Where a power socket looks out of the round case of an actuator, the opening round it must keep out dust and drips (IP52), at up to about 105 °C and through years of plugging. Measured from the case's axis and the top of the circuit board, the opening is 16 mm wide about x = −5, goes through a wall between radius 35.5 and 37.5, and runs from 1.5 mm below to 7.7 mm above; the board is 1.6 mm thick and ends at radius 35. The socket, 9.9 wide and 5.2 high, stands on the board in the middle of the opening with its mouth at y = −35, and the plug, which is about as wide and high, must still reach it. At y = −31.9 a solder tab 0.6 mm high stands out 0.85 mm from each side of the socket's foot. Inside the wall, lugs of 2.6 mm radius stand on a Ø69 circle at 60° steps from x, and run into the wall with a radius of 3.2 mm. Make 4,000 a year.

A soft plug that fills the whole opening needs no groove and no screws. Silicone stands the heat, and the shape, with steps in every direction, calls for a mould.

The plug is 0.3 mm larger than its room on each side: 16.6 mm wide and 9.8 mm high in an opening of 16 × 9.2. Closing the case squeezes it tight. Its front hangs down past the edge of the board to the bottom of the opening, so there is no gap under the board's rim.

Behind the wall it widens to 20 mm and lies on the board as far back as y = −30.5. That is 2 mm more than the opening on each side, so a plug that is pulled out can't drag the seal with it. This back follows the wall and the lug next to it.

The hole through it is 9.3 × 4.9 mm, which grips the socket. The two solder tabs press 0.6 mm into the seal's underside. With the squeeze that makes 0.9 mm on a height of 8 mm, which soft silicone takes. In front of the socket's mouth it opens to 10.9 × 6.2 mm, which is 0.5 mm more than the plug on every side. The squeeze takes 0.3 mm a side of that, and leaves the plug about 0.2 mm all round. An opening of the plug's own 9.9 × 5.2 mm would close to about 9.3 × 4.6 mm, so the plug would catch on the rubber and might not seat fully. Under the larger opening the rubber is still 1.3 mm thick.

The model, in FreeCAD:

```python
"""Socket seal. Fills the port round the power socket; its origin is on the axis, on top of the board."""

import math
import FreeCAD as App
import Part
from FreeCAD import Vector

SQUEEZE = 0.3  # rubber is this much larger, a side, than its room
SMALL_FILLET = 3.2
NECK_D = 75
NECK_H = 7.7
ROOM_D = 71
COVER_PCD = 69
COVER_SCREWS = 6
LUG_D = 5.2
PORT_W, PORT_SILL = 16, 1.5  # width of the opening, and how far it runs down below the top of the board
BOARD_D = 70
POWER_X, POWER_MOUTH_Y, POWER_W, POWER_H = -5, -35, 9.9, 5.2  # XT30PW-M
SEAL_BACK_Y, SEAL_FLANGE = -30.5, 2
PLUG_ROOM = 0.5  # before the mouth the opening is this much larger than the plug, a side; the squeeze takes 0.3 of it


def polar(radius, angle):
    return radius * math.cos(math.radians(angle)), radius * math.sin(math.radians(angle))


def bolt_circle(pcd, count, start=0):
    return [polar(pcd / 2, start + 360 * k / count) for k in range(count)]


COVER_HOLES = bolt_circle(COVER_PCD, COVER_SCREWS)


def seal_back():
    """The part of the driver room behind the port, larger by the squeeze."""
    wall = ROOM_D / 2 + SQUEEZE
    fillet = SMALL_FILLET + SQUEEZE

    # The room's corner is rounded between its wall and the round end of the screw lug beside the port
    x, y = COVER_HOLES[4]
    to_lug = COVER_PCD / 2
    to_corner = ROOM_D / 2 - SMALL_FILLET
    apart = LUG_D / 2 + SMALL_FILLET
    turn = math.acos((to_lug**2 + to_corner**2 - apart**2) / (2 * to_lug * to_corner))
    corner_angle = math.degrees(math.atan2(y, x) + turn)
    corner = Vector(*polar(to_corner, corner_angle), 0)

    dy = SEAL_BACK_Y - corner.y
    left = Vector(corner.x - math.sqrt(fillet**2 - dy**2), SEAL_BACK_Y, 0)
    left_angle = math.degrees(math.atan2(dy, left.x - corner.x))
    fillet_middle = corner + Vector(*polar(fillet, (left_angle + corner_angle) / 2), 0)
    fillet_end = Vector(*polar(wall, corner_angle), 0)

    right_x = POWER_X + PORT_W / 2 + SEAL_FLANGE
    right_front = Vector(right_x, -math.sqrt(wall**2 - right_x**2), 0)
    right = Vector(right_x, SEAL_BACK_Y, 0)

    edges = [
        Part.Arc(left, fillet_middle, fillet_end).toShape(),
        Part.Arc(fillet_end, Vector(0, -wall, 0), right_front).toShape(),
        Part.LineSegment(right_front, right).toShape(),
        Part.LineSegment(right, left).toShape(),
    ]
    return Part.Face(Part.Wire(edges))


def box_before(y, z, width, height):
    """A box centred on the socket, that runs from y out through the port."""
    return Part.makeBox(width, NECK_D, height, Vector(POWER_X - width / 2, y - NECK_D, z))


bottom = -PORT_SILL - SQUEEZE
height = PORT_SILL + NECK_H + 2 * SQUEEZE
seal = Part.makeCylinder(NECK_D / 2, height, Vector(0, 0, bottom))
seal = seal.cut(Part.makeCylinder(BOARD_D / 2 - SQUEEZE, height, Vector(0, 0, bottom)))
seal = seal.common(box_before(0, bottom, PORT_W + 2 * SQUEEZE, height))

# Its back lies on the board and is wider than the port, so a plug can't pull it out
seal = seal.fuse(seal_back().extrude(Vector(0, 0, NECK_H + SQUEEZE))).removeSplitter()

# It grips the socket, and before the mouth it leaves room for the plug on every side, below too
seal = seal.cut(box_before(0, 0, POWER_W - 2 * SQUEEZE, POWER_H - SQUEEZE))
seal = seal.cut(box_before(POWER_MOUTH_Y, -PLUG_ROOM, POWER_W + 2 * PLUG_ROOM, POWER_H + 2 * PLUG_ROOM))

result = seal.removeSplitter()
Part.show(result)
```
